The base holds a sprung platform and the wiring of a wet bench transfer cell. Datum: cell centre, bench at z 0, in mm.

- Platform 292 × 181 × 12: top at z 45.5, sinks 11 to a stop.
- Four M8 posts at (±132, ±63.5), seated at z 22.5. Springs round them, 17.6 inside, stand at z 14.5 with 20 N each.
- Four sockets at (±160.5, ±35): mouth z 67, head 7.5 × 9, M6 shank with a flat.
- Contact strip 8 × 0.6 at y 100.5, underside z 46.4; M3 screw at x −159, strip top there z 51.
- Upper electrode's feet land at z 47.
- Cover lands at z 58. Thumbs press 45 N at (±160.5, 0) through its 39 wide windows; fingers lift its end tabs.
- A 2 mm plate closes the underside from z 5.
- Two 4 mm leads leave at the rear; one 2.4 mm wire enters the well.
- 200 ml of methanol buffer must drain, clear of the wiring.
- 2,000 a year.

Wet and dry sides have to be parted in one piece, and 2,000 a year pays for a mould. I choose PC-ABS with 3 mm walls, 1° of draft and an open underside for the wiring.

The well's floor lies at z 14 and falls 3 mm to an 8 mm drain. Spring seats stand above it at z 14.5. Inside each spring a boss, 16.6 mm across at its foot, rises to z 22.5 and stops the platform. Each boss takes a brass M8 insert in a blind hole, so nothing leaks past the thread.

The wire's grommet sits on a seat at z 16. The contact strip leaves through a window whose sill is 2.5 mm above the ledge. A flat in each socket hole keeps the socket from turning.

Two dished thumb blocks, cored from below, rise between the sockets, with finger recesses in the end walls beside them. The lead holes in the rear wall lie across the mould's pull, so they are drilled.

The part in build123d (millimetres):

```python
"""Base."""

from math import radians, tan
from build123d import *

WALL, DRAFT = 3, 1
HALF_L, HALF_W, BAY, BAY_X = 175, 115, 5, 127.5  # the middle bay stands out from the two ends
FOOT_Z, LEDGE_Z, DECK_Z = 5, 47, 58
RIM_IN, RIM_T = 4.8, 1.9
WELL_X, WELL_Y = 147.5, 92
FLOOR_Z, FALL, DRAIN_D, SPOUT_D, SPOUT_Z, DECK_Y = 14, 3, 8, 12, 3.5, 107.2
THUMB_X, THUMB_W, THUMB_Y, THUMB_Z, DISH_R = 153, 16.4, 18.3, 79.5, 60
RECESS_Y, RECESS_Z = 33, 32
SOCKET_X = 160.5
SOCKET_Y = 35
BOSS_D = 15
BOSS_Z = 70
MOUTH_D = 7.9
NICK_W = 1.2
NICK_ANGLE = 15
SOCKET_D = 6
SOCKET_FLAT = 2.5
LEAD_X = 147
LEAD_Z = 24
BUSH_D = 11
BOTTOM_T = 2
BOTTOM_IN = 1.4
BOTTOM_SCREWS = [(x, y) for x in (-112, 0, 112) for y in (-68, 68)]
GROMMET, GROMMET_Z, GROMMET_D, GROMMET_GRIP = (110, -SOCKET_Y), 16, 6, 2
PILOT_D = 2.3
M3_INSERT_D = 4
M8_INSERT_D = 9.6
M8_INSERT_L = 12.7
SCREW_BOSS_D, INSERT_BOSS_D, STOP_D, SEAT_D, SEAT_Z = 7, 8.4, 16.6, 22, 14.5
PLATFORM_Z = 45.5
PLATFORM_T = 12
TRAVEL = 11
POST_X = 132
POST_Y = 63.5
STRIP_Y = 100.5
STRIP_W = 8
STRIP_T = 0.6
STRIP_BED_X = -80.5
STRIP_SCREW_X = -159
STRIP_RISE = 4
SILL_Z = 49.5
END_Z = 84
TAB_X = 185
UNDER_Z = PLATFORM_Z - PLATFORM_T
STOP_Z = UNDER_Z - TRAVEL
STRIP_Z = LEDGE_Z - STRIP_T
STRIP_ROOT_Z = STRIP_Z + STRIP_RISE
BOTTOM_Z = FOOT_Z + BOTTOM_T
POSTS = [(x, y) for x in (-POST_X, POST_X) for y in (-POST_Y, POST_Y)]
SOCKETS = [(x, y) for x in (-SOCKET_X, SOCKET_X) for y in (-SOCKET_Y, SOCKET_Y)]
ENDS = [Rot(0, 0, 180), Rot(0, 0, 0)]  # left, right


def lean(height):
    """How far a drafted wall leans over that height."""
    return height * tan(radians(DRAFT))


def oblong(x0, x1, y0, y1):
    return [(x0, y0), (x1, y0), (x1, y1), (x0, y1)]


def plan(inset, half_l=None):
    """The housing's outline from above, set in from the shoulder's edge."""
    x, y, step = half_l or HALF_L - inset, HALF_W - inset, BAY_X - inset * tan(radians(22.5))
    right = [(step - BAY, -y - BAY), (step, -y), (x, -y), (x, y), (step, y), (step - BAY, y + BAY)]
    return right + [(-u, -v) for u, v in right]


def prism(outline, z0, z1, draft=DRAFT, corner=0, end=0):
    """An outline at z0, extruded up or down to z1 and narrowing on its way; its corners and far edges may be rounded."""
    with BuildPart() as p:
        with BuildSketch() as s:
            Polygon(*outline, align=None)
            if corner:
                fillet(s.vertices(), corner)
        extrude(amount=abs(z1 - z0), taper=draft)
        if end:
            fillet(p.edges().group_by(Axis.Z)[-1], end)
    return Pos(0, 0, z0) * (p.part if z1 > z0 else p.part.mirror(Plane.XY))


def peg(d, z0, z1, draft=DRAFT):
    """A round boss or core pin, d across at z0 and narrowing toward z1."""
    way, h = Plane((0, 0, z0), z_dir=(0, 0, z1 - z0)), abs(z1 - z0)
    return Solid.make_cone(d / 2, d / 2 - h * tan(radians(draft)), h, way) if draft else Solid.make_cylinder(d / 2, h, way)


def lofted(*sections):
    """A ruled solid through (plane, outline) sections."""
    with BuildPart() as p:
        for plane, outline in sections:
            with BuildSketch(plane):
                Polygon(*outline, align=None)
        loft(ruled=True)
    return p.part


def thumb_block(inset):
    """The dished block that a thumb presses on to lift the cover; with an inset, its core."""
    x0, x1, y = THUMB_X + inset, THUMB_X + THUMB_W - inset, THUMB_Y - inset
    with BuildPart() as p:
        add(lofted((Plane.XY.offset(DECK_Z - inset), oblong(x0, x1, -y, y)), (Plane.XY.offset(END_Z), oblong(x0 + 1.8, x1 - 0.4, 1.3 - y, y - 1.3))))
        with Locations((SOCKET_X, 0, THUMB_Z + DISH_R)):
            Cylinder(DISH_R + inset, 40, rotation=(0, 90, 0), mode=Mode.SUBTRACT)
        fillet([e for e in p.edges() if e.center().Z > DECK_Z + 1], 0.8)
    return p.part


def funnel(z):
    """The fall of the well's floor toward the drain in its middle."""
    x, y, r = WELL_X - 2.5, WELL_Y - 2.5, DRAIN_D / 4
    return lofted((Plane.XY.offset(z - FALL), oblong(-r, r, -r, r)), (Plane.XY.offset(z), oblong(-x, x, -y, y)))


def socket_boss():
    """The right-hand boss, with three nicks in its top and a groove down its inner side."""
    with BuildPart() as p:
        add(peg(BOSS_D, DECK_Z, BOSS_Z))
        fillet(p.edges().sort_by(Axis.Z)[-1], 0.8)
        add(peg(MOUTH_D, BOSS_Z, DECK_Z, 0.5), mode=Mode.SUBTRACT)
        chamfer(p.edges().group_by(Axis.Z)[-1].sort_by(SortBy.RADIUS)[0], 0.5)
        with PolarLocations(0, 3, NICK_ANGLE):
            add(prism(oblong(0, BOSS_D, -NICK_W / 2, NICK_W / 2), BOSS_Z, BOSS_Z - 0.4), mode=Mode.SUBTRACT)
        add(prism(oblong(-BOSS_D, 1 - BOSS_D / 2, -NICK_W / 2 - 0.1, NICK_W / 2 + 0.1), BOSS_Z, DECK_Z, 0.5), mode=Mode.SUBTRACT)
    return p.part


def base_outside():
    """The base as seen from above, before it is cored out."""
    with BuildPart() as p:
        add(prism(plan(-lean(LEDGE_Z - FOOT_Z)), FOOT_Z, LEDGE_Z))
        fillet([e for e in p.edges() if e.center().Z > FOOT_Z + 1], 1)
        add(prism(plan(RIM_IN), LEDGE_Z, DECK_Z, corner=1))
        tray = RIM_IN + RIM_T
        add(lofted((Plane.XY.offset(LEDGE_Z), plan(tray + 0.6, WELL_X)), (Plane.XY.offset(DECK_Z), plan(tray, WELL_X + 1))), mode=Mode.SUBTRACT)
        fillet(p.edges().group_by(Axis.Z)[-1], 0.5)
        add(prism(oblong(-WELL_X, WELL_X, -WELL_Y, WELL_Y), LEDGE_Z, FLOOR_Z, end=1.5), mode=Mode.SUBTRACT)
        add(funnel(FLOOR_Z), mode=Mode.SUBTRACT)
        add(peg(SPOUT_D, FOOT_Z, SPOUT_Z))  # the drain ends below the bottom plate
        with Locations(*ENDS):
            add(thumb_block(0))
            add(prism(oblong(HALF_L - RIM_IN, TAB_X, -RECESS_Y, RECESS_Y), LEDGE_Z, RECESS_Z), mode=Mode.SUBTRACT)  # finger recess
        for x, y in SOCKETS:
            add(Pos(x, y) * (socket_boss() if x > 0 else socket_boss().mirror(Plane.YZ)))
        # the contact strip's bed, which keeps it in line, and its window, whose sill keeps drips out
        add(prism(oblong(0.5 - WELL_X, STRIP_BED_X, STRIP_Y - STRIP_W / 2 - 0.2, STRIP_Y + STRIP_W / 2 + 0.2), LEDGE_Z, STRIP_Z), mode=Mode.SUBTRACT)
        add(prism(oblong(-WELL_X - 4.5, -WELL_X + 2, STRIP_Y - 4.7, STRIP_Y + 5.5), DECK_Z, SILL_Z), mode=Mode.SUBTRACT)
        with Locations(*POSTS):  # raised spring seat and lower stop
            add(peg(SEAT_D, FLOOR_Z - FALL, SEAT_Z))
            add(peg(STOP_D, SEAT_Z, STOP_Z))
            add(peg(M8_INSERT_D, STOP_Z, STOP_Z - M8_INSERT_L - 1, 0), mode=Mode.SUBTRACT)
        with Locations(*BOTTOM_SCREWS):
            add(peg(SCREW_BOSS_D, FLOOR_Z - FALL, FLOOR_Z + 4))
        with Locations(GROMMET):  # lifts the anode wire's grommet off the floor
            add(peg(GROMMET_D + 10, FLOOR_Z - FALL, GROMMET_Z))
    return p.part


def base_inside():
    """The room under the base."""
    under_ledge, under_deck, under_floor = LEDGE_Z - WALL, DECK_Z - WALL, FLOOR_Z - WALL
    x, y, deck_x = WELL_X + WALL, WELL_Y + WALL, HALF_L - RIM_IN - WALL
    with BuildPart() as p:
        add(prism(plan(WALL - lean(LEDGE_Z - FOOT_Z)), FOOT_Z, under_ledge, end=0.8))
        add(prism(plan(BOTTOM_IN - 0.4), FOOT_Z, BOTTOM_Z))  # rebate for the bottom plate
        add(prism(oblong(-x, x, -y, y), under_ledge, BOTTOM_Z, corner=2), mode=Mode.SUBTRACT)
        add(prism(oblong(WALL - x, x - WALL, WALL - y, y - WALL), BOTTOM_Z, under_floor, end=0.8))
        add(prism(oblong(WELL_X - 5, x + 5, -SOCKET_Y - 4, -SOCKET_Y + 4), BOTTOM_Z, under_floor))  # way for the anode wire
        add(funnel(under_floor), mode=Mode.SUBTRACT)
        add(peg(SPOUT_D + 2 * lean(under_floor - FOOT_Z), under_floor, FOOT_Z), mode=Mode.SUBTRACT)
        add(peg(DRAIN_D, SPOUT_Z, FLOOR_Z))
        with Locations(*ENDS):
            add(prism(oblong(x, deck_x, -DECK_Y, DECK_Y), under_ledge, under_deck))
            add(thumb_block(WALL))
            add(prism(oblong(deck_x, TAB_X, -RECESS_Y - WALL, RECESS_Y + WALL), under_ledge, RECESS_Z - WALL), mode=Mode.SUBTRACT)
        with Locations(*SOCKETS):  # a flat keeps the socket from turning
            add(peg(SOCKET_D + 0.2, under_deck, DECK_Z, 0).split(Plane.YZ.offset(SOCKET_FLAT + 0.1), Keep.BOTTOM))
        with Locations(*POSTS):
            add(peg(STOP_D - 1, under_floor, BOTTOM_Z), mode=Mode.SUBTRACT)
        with Locations(*BOTTOM_SCREWS):
            add(peg(SCREW_BOSS_D, under_floor, BOTTOM_Z), mode=Mode.SUBTRACT)
            add(peg(PILOT_D, BOTTOM_Z, BOTTOM_Z + 8.5, 0))
        with Locations(GROMMET):
            add(peg(GROMMET_D + 5, BOTTOM_Z, GROMMET_Z - GROMMET_GRIP))
            add(peg(GROMMET_D, BOTTOM_Z, GROMMET_Z, 0))
        with Locations((STRIP_SCREW_X, STRIP_Y)):
            add(peg(INSERT_BOSS_D, under_deck, STRIP_ROOT_Z + STRIP_T), mode=Mode.SUBTRACT)
            add(peg(M3_INSERT_D, STRIP_ROOT_Z, under_deck + 1, 0))
    return p.part


def rear_wall(x):
    """The place of a lead's bush on the rear wall, z pointing out."""
    return Location((x, HALF_W + lean(LEDGE_Z - LEAD_Z), LEAD_Z), (DRAFT - 90, 0, 0))


drilled = True

with BuildPart() as p:
    add(base_outside())
    add(base_inside(), mode=Mode.SUBTRACT)
    if drilled:
        with Locations(rear_wall(-LEAD_X), rear_wall(LEAD_X)):
            Hole(BUSH_D / 2, WALL + 1)

result = p.part
```
